A steel tube reaches over a gantry's cross beam and pulls an energy chain along. This part links the tube's end to the chain's moving end.

Requirements, from the middle of the chain's end bracket, with height zero at its top:
- The bracket is 74 mm wide and 40 mm long, with M5 threads at ±20 mm across the chain.
- The tube comes from the side, square to the chain. It is 38 mm outside, its axis lies 27 mm below the bracket's top, and it ends 45 mm from the chain's middle. It is welded on.
- The tube's other end is closed, and the joined parts are cleaned and coated after welding.
- Push and pull stay below 50 N, at 100 mm/s.
- The chain must come off for service.
- Needed: 60 a year, two per gantry.

Bracket and tube end face two ways at right angles, so one bend in 4 mm S235 joins them. The flat lies on the bracket with two 5.5 mm holes for its M5 screws. The leg hangs down beside the chain and closes the tube's end.

The leg's inner face stands 41 mm from the middle. With a 4 mm inner radius, the bend begins just at the bracket's edge, so the flat seats fully. The tab is 50 mm wide and the leg reaches 52 mm down, which leaves 6 mm beside and below the tube for a fillet weld.

An 8 mm hole in the leg, on the tube's axis, vents the closed tube for welding and coating. Holes and outline are laser-cut before the bend.

CAD program (CadQuery, mm):

```python
"""Tow tab."""

import cadquery as cq

GRID = 40
SLOT = GRID / 2
CLEAR = {3: 3.4, 4: 4.5, 5: 5.5, 6: 6.6, 8: 9, 12: 14}
TOW_DROP = 27
TOW_TAB = (50, 52, 4)
Y_CHAIN = (74, 30, 85)
VENT_D = 4
BOTH = (-1, 1)

TOW_TAB_OUT = Y_CHAIN[0] / 2 + 2 * TOW_TAB[2]


def make_tow_tab():
    """Lies on the end of a Y chain; its leg is welded to the arm, and has the tube's vent."""
    w, leg, t = TOW_TAB
    return (
        cq.Workplane("XZ")
        .moveTo(-Y_CHAIN[0] / 2, 0)
        .lineTo(-Y_CHAIN[0] / 2, t)
        .lineTo(TOW_TAB_OUT - 2 * t, t)
        .tangentArcPoint((TOW_TAB_OUT, -t), relative=False)
        .lineTo(TOW_TAB_OUT, -leg)
        .lineTo(TOW_TAB_OUT - t, -leg)
        .lineTo(TOW_TAB_OUT - t, -t)
        .tangentArcPoint((TOW_TAB_OUT - 2 * t, 0), relative=False)
        .close()
        .extrude(w / 2, both=True)
        .faces(">Z")
        .workplane(origin=(0, 0, 0))
        .pushPoints([(s * SLOT, 0) for s in BOTH])
        .hole(CLEAR[5], t)
        .faces(">X")
        .workplane(origin=(0, 0, -TOW_DROP))
        .hole(2 * VENT_D, t)
    )


result = make_tow_tab()
```
